Each end of each battery cell in a small robot needs a sprung contact, soldered to the board under the cell holder. Measure x from the holder's middle, z from the board's top.

- Cell: 14.2 mm across, ends at x = 24.8, axis at z = 8.3. The minus end is flat, the plus end has a button 5.5 mm across and 1 mm high. Cells may be 0.6 mm shorter overall.
- A shoved cell is stopped at x = 25.7 at its minus end, and at x = 24.9 at its plus end.
- Holder: a pocket 6.4 mm wide, with its back wall at x = 28 and a ledge at z = 3. A slot 4.6 mm wide leads down through the ledge.
- Board: 1.6 mm thick, with a 1.8 mm hole at x = 27.9.
- Another board lies above, at z = 17.4.
- Current: up to 1.5 A.
- The contact should also hold the holder down on its board.
- Quantity: 20,000 a year.

At 20,000 a year a strip part stamped and folded in one run is cheapest. It is 0.25 mm stainless spring steel 301, nickel plated because bare stainless does not take solder.

There are only 3.2 mm between cell and back wall, too short for a straight spring across. So the leaf runs up the wall, folds over at z = 15 and comes down again, which gives a spring arm of about 7 mm. A rounded nose meets the cell just below its axis.

The free nose stands at x = 24.2, so a cell pushes it back 0.6 mm. I estimate 2.7 N, and about 1.3 N on the shortest cell. The stop at x = 25.7 comes too late: the fold is 2.5 mm deep and stands at x = 25.5, so the cell's flat minus end lays the leg flat and squeezes the fold. Closing the fold's 3.3 mm of strip by the leg's 12° (0.21 rad) takes about 193,000 MPa × 0.125 mm × 0.21 / 3.3 mm = 1,500 MPa, above the yield of hard 301 strip (about 965 MPa), and the leaf sets. So the stop at the minus end must move 0.5 mm in, to x = 25.2, before the contact is made, and I ask the holder's designer for that. Then 1.0 mm of travel gives 4.5 N × 7.3 mm / 0.0625 mm³ = 530 MPa, and the cell stays clear of the fold. The longest cell keeps 25.2 + 24.9 − 49.6 = 0.5 mm of play between the stops, and the contact's own shape suits the moved stop.

The leaf is 6 mm wide. Below z = 3 it narrows to a 1.6 mm solder tab, and its shoulders press on the ledge and hold the holder down.

The part in build123d (millimetres):

```python
"""Cell contact. A leaf spring folded over, with a solder tab; it stands in the holder's coordinates."""

from math import cos, radians, sin
from build123d import *

CELL_L = 49.6
LEDGE_Z = 3
CONTACT_T, CONTACT_W, CONTACT_BACK_X = 0.25, 6, 28
CONTACT_TOP_Z, CONTACT_LOOP_R, CONTACT_NOSE_R = 15, 1, 1.5
CONTACT_LEAN, CONTACT_TAIL_LEAN, CONTACT_TAIL_L = 12, 20, 2.5
CONTACT_PRESS = 0.6  # how far the cell pushes the nose back: 2.7 N, and 1.3 N on the shortest cell
NOSE_X = CELL_L / 2 - CONTACT_PRESS
TAB_W = 1.6
TAB_BELOW = 2.6
TAB_X = CONTACT_BACK_X - CONTACT_T / 2
DOWN = (Align.CENTER, Align.CENTER, Align.MAX)


def contact_leg():
    """Length of the spring leg between loop and nose that brings the nose onto the cell's end."""
    loop_x = CONTACT_BACK_X - CONTACT_T - CONTACT_LOOP_R
    nose_x = NOSE_X + CONTACT_NOSE_R + CONTACT_T
    return (loop_x - nose_x + (CONTACT_NOSE_R - CONTACT_LOOP_R) * cos(radians(CONTACT_LEAN))) / sin(radians(CONTACT_LEAN))


loop_z = CONTACT_TOP_Z - CONTACT_LOOP_R - CONTACT_T
with BuildPart() as contact:
    with BuildSketch(Plane.XZ):
        with BuildLine():
            back = Line((TAB_X, -TAB_BELOW), (TAB_X, loop_z))
            loop = JernArc(back @ 1, back % 1, CONTACT_LOOP_R + CONTACT_T / 2, 180 - CONTACT_LEAN)
            leg = PolarLine(loop @ 1, contact_leg(), direction=loop % 1)
            nose = JernArc(leg @ 1, leg % 1, CONTACT_NOSE_R + CONTACT_T / 2, CONTACT_LEAN + CONTACT_TAIL_LEAN)
            PolarLine(nose @ 1, CONTACT_TAIL_L, direction=nose % 1)
        trace(line_width=CONTACT_T)
    extrude(amount=CONTACT_W / 2, both=True)
    with Locations((TAB_X, -(TAB_W + CONTACT_W) / 2, LEDGE_Z), (TAB_X, (TAB_W + CONTACT_W) / 2, LEDGE_Z)):
        Box(2 * CONTACT_T, CONTACT_W, LEDGE_Z + TAB_BELOW, align=DOWN, mode=Mode.SUBTRACT)  # the shoulders hold the holder down

result = contact.part
```
